- Outer guide of a small electric push rod. It keeps the rod's slider straight and stops it turning under 23.5 N mm.
- Datum: the tube's rear end, z = 0, on the rod's axis.
- Case: a seat 16.3 mm round with flats 12.3 apart holds the first 7 mm. Its 2.9 mm pegs enter from both flat sides at z = 3.
- Front cap: its flange sits at z = 41. Two 3 mm studs lock it through the flat sides at z = 38.
- Inside runs a 9 mm rod. The slider should have only 0.05 mm of play a side.
- A circuit board, 6 mm wide and 0.8 thick, lies along the tube with its face 5.5 mm from the axis. It goes in from the rear. A wiper 4.2 mm wide slides on that face and presses it outward.
- Light weight matters; spray outside.
- Needed: 100,000 a year.

The same section is needed from end to end, with a groove for the board, so the tube is an aluminium 6063-T6 extrusion, sawn to 41 mm and anodised.

Outside it is 16 mm round with two flats 12 apart, 0.15 mm a side smaller than the case's seat. Except on the board's side, the bore repeats the shape with 0.8 mm walls: 14.4 mm round, 10.4 across the flats. These flats take the slider's torque without a key. An extruded bore would be too uneven for 0.05 mm of play, so the walls are extruded at 1 mm and the bore is broached to size.

The groove is 6.3 x 1.0 mm for the 6 x 0.8 board. Lips 0.7 mm thick keep the board in, and the 5 mm mouth between them lets the 4.2 mm wiper through. The wiper's own pressure holds the board against the back.

Two 3 mm cross holes, 3 mm from each end, go through both flats for pegs and studs.

The model, in build123d:

```python
"""Guide tube."""

from build123d import *

NOSE_R = 0.6
PLAY = 0.1
RUN = 0.15
TUBE_W = 16
TUBE_H = 12
STUD_D, STUD_EDGE = 3, 3
TUBE_L, TUBE_WALL, BROACH = 41, 0.8, 0.2  # the bore is broached, so that slider and cap fit closely
BOARD_T = 0.8
BOARD_W = 6
BOARD_FACE = 5.5
GROOVE_LIP, GROOVE_MOUTH = 0.7, 5


def flatted(d, across):
    """A circle with two flats."""
    with BuildSketch() as section:
        Circle(d / 2)
        Rectangle(d, across, mode=Mode.INTERSECT)
    return section.sketch


def tube_room(play):
    """The tube's inside without the board's groove, less play a side."""
    with BuildSketch() as room:
        add(flatted(TUBE_W - 2 * TUBE_WALL - 2 * play, TUBE_H - 2 * TUBE_WALL - 2 * play))
        split(bisect_by=Plane.YZ.offset(2 * PLAY + GROOVE_LIP - BOARD_FACE + play))
    return room.sketch


def tube_section(stock=0):
    with BuildSketch() as groove:
        Rectangle(TUBE_W, GROOVE_MOUTH, align=(Align.MAX, Align.CENTER))
        Circle(TUBE_W / 2 - TUBE_WALL - BROACH, mode=Mode.INTERSECT)
        with Locations((PLAY - BOARD_FACE - BOARD_T / 2, 0)):  # the wiper keeps the board against the groove's back
            Rectangle(BOARD_T + 2 * PLAY, BOARD_W + 2 * RUN)
    with BuildSketch() as section:
        add(flatted(TUBE_W, TUBE_H))
        fillet(section.vertices(), NOSE_R)
        add([tube_room(stock), groove.sketch], mode=Mode.SUBTRACT)
    return section.sketch


with BuildPart() as tube:
    extrude(tube_section(), amount=TUBE_L)
    with Locations(Plane.XZ):
        with Locations((0, STUD_EDGE), (0, TUBE_L - STUD_EDGE)):
            Hole(STUD_D / 2)

result = tube.part
```
